In the van, a 100 kg robot is tied down by one point on each side of its hull. Design that point, 60 a year. It stands on a flat aluminium face inside the track's loop and is held by an M8 x 25 screw from within the hull, which has 11 mm of plate to pass first. It should take a 12 mm rope or a hook, pulled with up to 1 kN in any direction along the hull's side or slanting out from it, and not let it slip off. The track's outer face is 76 mm out from the mounting face, and nothing may stand beyond it. The track's inner face is only 1.5 mm out, so a lashing has to slant outward round the track to reach the van's floor, which is 176 mm below the post's axis. Mud, rain and road salt.

A rope pulled from any side calls for a round post with a waist. I turn it from 35 mm C45 bar, 27 long, with a foot 22 mm across and a collar of 34 mm at the outer end. The waist is 18 mm across and 14 wide, so a 12 mm rope lies in it freely. A short taper leads up to the foot, and at the collar the waist ends in a square shoulder.

The 22 mm foot gives the screw a broad face to clamp. The M8 thread is 16 mm deep; the screw enters 14, and the outer end stays closed against mud. With 1 kN at mid-waist, the bending where the waist begins is 7 N m. Over an 18 mm section with an 8 mm hole that is about 13 MPa, so the post itself is far from its limit. At 27 mm it stays well inside the track.

The collar is there for lashings that slant out. A floor ring straight below the post and 113 mm beyond the track already pulls at 45°. With a ring further out, a 2 mm taper at 45° would leave only friction to keep the rope on. The shoulder rises 8 mm from the waist. Its edge is broken by 1 mm to spare the rope, and the 7 mm left square are still more than half the rope. Even at the collar's rim, 17 mm off the axis and 14 mm beyond the start of the waist, 1 kN brings at most 22 N m, or about 45 MPa with the straight pull added, which C45 bears easily. 
Blackening would hardly hold off road salt, so the post is zinc-nickel plated, at least 8 µm thick, and black passivated. Where a hook scratches it, the plating still protects the steel beside it. The M8 thread is gauged after plating.

The model, in FreeCAD:

```python
"""Lashing stud."""

import FreeCAD as App
import Part
from FreeCAD import Vector

PITCH = {3: 0.5, 4: 0.7, 5: 0.8, 6: 1, 8: 1.25, 10: 1.5}


def chamfered(outline):
    """A turned outline (r, z) whose corners (r, z, c) are broken by c."""
    points = []
    for before, corner, after in zip(outline[-1:] + outline[:-1], outline, outline[1:] + outline[:1]):
        here = Vector(corner[0], 0, corner[1])
        if len(corner) > 2:
            points += [here + (Vector(p[0], 0, p[1]) - here).normalize() * corner[2] for p in (before, after)]
        else:
            points.append(here)
    return points


def turned(outline):
    points = chamfered(outline)
    section = Part.Face(Part.makePolygon(points + points[:1]))
    return section.revolve(Vector(0, 0, 0), Vector(0, 0, 1), 360)


def blind_thread(size, depth):
    """A blind tapped hole from its mouth inward (r, depth): the thread, the spare core hole and the drill's point."""
    core = round(size - PITCH[size] + 0.01, 1) / 2
    return [(size / 2, 0), (size / 2, depth), (core, depth), (core, depth + 2 * PITCH[size]), (0, depth + 2 * PITCH[size] + 0.6 * core)]


def tapped_end(end, size=8, depth=16, way=-1):
    return [(r, end + way * z) for r, z in blind_thread(size, depth)]


# The collar's square shoulder keeps a slanting rope on. Zinc-nickel plated and black passivated
LASHING_STUD = [*tapped_end(0, 8, 16, 1)[::-1], (11, 0, 0.5), (11, 4), (9, 6), (9, 20), (17, 20, 1), (17, 27, 1), (0, 27)]

result = turned(LASHING_STUD)
Part.show(result)
```
